- Joins the two half shells of a drone's fuselage along the bottom seam, from the camera opening to the motor ring. y runs from the nose, z from the ground.
- The shells are 1 mm polycarbonate and butt with a 0.15 mm gap. Their outside lies at z 137 at y 530, 141 at 720, 153 at 850, 173 at 980, 191 at 1100 and 212 at 1300.
- The camera cover's opening ends at y 520, and the cover's tongue reaches on inside the skin to y 524; the ring starts at y 1306.
- Bulkheads at y 601.5 and 899.5 and a frame at y 1140 cross the seam and can be notched.
- A 10 mm fin peg passes up through the seam at y 1140, and water drains through a 4 mm hole at y 612.
- Air pressure of 245 Pa on a body 82 mm in half width pulls the seam with about 0.02 N/mm.
- -20 to 45 °C; 100 a year.

A butt joint between two 1 mm edges has almost no glue area, so the seam needs a backing. The pull is only 0.02 N/mm; what matters is a lap wide enough to glue reliably by hand. A 20 mm strip gives nearly 10 mm to each shell.

It is polycarbonate like the shells, so all three grow together in the heat and the long bond isn't sheared. The keel climbs about 75 mm over its length and curves across as well, so I vacuum-form the strip to the shell's inner shape, then trim and drill it. At 0.8 mm it can still be pressed into contact, with 0.2 mm left for glue.

It runs from y 532, 8 mm behind the cover's tongue, to 1305.9, just short of the ring. A 10.5 mm hole clears the fin's peg, and a 4 mm hole continues the drain.

CAD program (FreeCAD, mm):

```python
"""Rear keel strip."""

import math
import FreeCAD as App
import Part
from FreeCAD import Vector

GLUE = 0.1
HULL_ROWS = [(0, 6, 156, 150, 144, 2, 2), (2, 16, 163, 150, 138, 2, 2), (8, 31, 174, 151, 130, 2.3, 2.3), (18, 45, 184, 153, 124, 2.6, 2.5),
             (36, 60, 196, 156, 118, 2.8, 2.7), (68, 76, 213, 161, 112, 3, 2.8), (130, 90, 239, 170, 103, 3, 2.9), (210, 95, 262, 180, 98, 3, 2.9),
             (300, 93, 279, 190, 95, 3, 2.9), (345, 91, 284, 194, 95, 3, 2.9), (368, 90, 286, 197, 97, 3, 2.9), (390, 88, 287, 199, 108, 3, 2.9),
             (412, 87, 288, 201, 127, 3, 2.9), (436, 86, 289, 203, 135, 3, 2.9), (470, 84, 289, 205, 137, 3, 2.9), (530, 82, 288, 208, 137, 3, 2.9),
             (620, 78, 283, 212, 138, 3, 2.9), (720, 72, 277, 215, 141, 3, 2.9), (850, 61, 272, 220, 153, 2.9, 2.8), (980, 47, 269, 226, 173, 2.8, 2.7),
             (1100, 37, 268, 231, 191, 2.6, 2.5), (1210, 31, 268, 237, 204, 2.3, 2.3), (1300, 28, 268, 240, 212, 2.1, 2.1), (1335, 28, 268, 240, 212, 2.1, 2.1)]
HULL_WALL = 1.0
HULL_DRAFT = 1.5  # both halves lean away from the seam
DRAINS_Y = (320, 612)
DRAIN_D = 4
SEAM_STRIP, STRIP_BOND = (20, 0.8), 0.2  # width and thickness, and the glue's; bonded inside the shells across the seam, half to each side
AERIAL_SPIGOT = 10
BELLY_Y = (378, 526)
RING_Y = (1306, 1322)
TAIL_EDGE_Y = 1287
TAIL_JOINER_Y = -147


def curve(xs, ys):
    """A smooth function through the points that never overshoots them."""
    rates = [(q - p) / (b - a) for a, b, p, q in zip(xs, xs[1:], ys, ys[1:])]
    slopes = [rates[0], *(2 * p * q / (p + q) if p * q > 0 else 0 for p, q in zip(rates, rates[1:])), rates[-1]]

    def value(x):
        k = min(max(sum(a <= x for a in xs) - 1, 0), len(xs) - 2)
        h = xs[k + 1] - xs[k]
        t = (x - xs[k]) / h
        return (1 + 2 * t) * (1 - t) ** 2 * ys[k] + t * (1 - t) ** 2 * h * slopes[k] + t * t * (3 - 2 * t) * ys[k + 1] + t * t * (t - 1) * h * slopes[k + 1]

    return value


def ring(points):
    spline = Part.BSplineCurve()
    spline.interpolate(Points=points, PeriodicFlag=True, Parameters=[float(k) for k in range(len(points) + 1)])
    return Part.Wire([spline.toShape()])


def pod(rows, inset, step, count, draft):
    """The room that lies inset under the skin of a body along y through rows of full ovals, open at its end. draft is for halves pulled along x."""
    marks = [0.0]
    for a, b in zip(rows, rows[1:]):
        marks.append(marks[-1] + math.hypot(b[0] - a[0], b[1] - a[1]))
    columns = [curve(marks, column) for column in zip(*rows)]

    def spot(t, angle):
        y, half, top, mid, bottom, n_above, n_below = (f(t) for f in columns)
        c, s = math.sin(angle), -math.cos(angle)
        high, n = (top - mid, n_above) if s > 0 else (mid - bottom, n_below)
        r = (abs(c) ** n + abs(s) ** n) ** (-1 / n)
        return Vector(r * c * half, y, mid + r * s * (high - math.tan(math.radians(draft)) * abs(half * r * c)))

    def inside(t, angle):
        normal = (spot(t + 0.2, angle) - spot(t - 0.2, angle)).cross(spot(t, angle + 0.01) - spot(t, angle - 0.01))
        normal.normalize()
        return spot(t, angle) - normal * inset

    stations = []
    for a, b in zip(marks, marks[1:]):
        parts = math.ceil((b - a) / step)
        stations += [a + (b - a) * k / parts for k in range(parts)]
    stations.append(marks[-1])
    rings = [[inside(t, k * math.tau / count) for k in range(count)] for t in stations]
    rings[0] = [Vector(p.x, rows[0][0] + inset, p.z) for p in rings[0]]
    rings[-1] = [Vector(p.x, rows[-1][0] + 3 * inset, p.z) for p in rings[-1]]
    return Part.makeLoft([ring(r) for r in rings], True, False, False, 8)


def hull(inset):
    return pod(HULL_ROWS, inset, 36, 40, HULL_DRAFT)


STRIP_INSET = HULL_WALL + STRIP_BOND + SEAM_STRIP[1]
TAIL_FRAME_Y = TAIL_EDGE_Y + TAIL_JOINER_Y

y, z = (BELLY_Y[1] + 6, RING_Y[0] - GLUE), (80, 230)  # y, and the heights between which the strip lies

backing = Part.makeBox(SEAM_STRIP[0], y[1] - y[0], z[1] - z[0], Vector(-SEAM_STRIP[0] / 2, y[0], z[0]))
backing = backing.common(hull(HULL_WALL + STRIP_BOND))
backing = backing.cut(hull(STRIP_INSET))

# drilled holes on the seam
for hole_y, d in ((TAIL_FRAME_Y, AERIAL_SPIGOT + 0.5), (DRAINS_Y[1], DRAIN_D)):
    backing = backing.cut(Part.makeCylinder(d / 2, z[1] - z[0], Vector(0, hole_y, z[0])))

result = backing
Part.show(result)
```
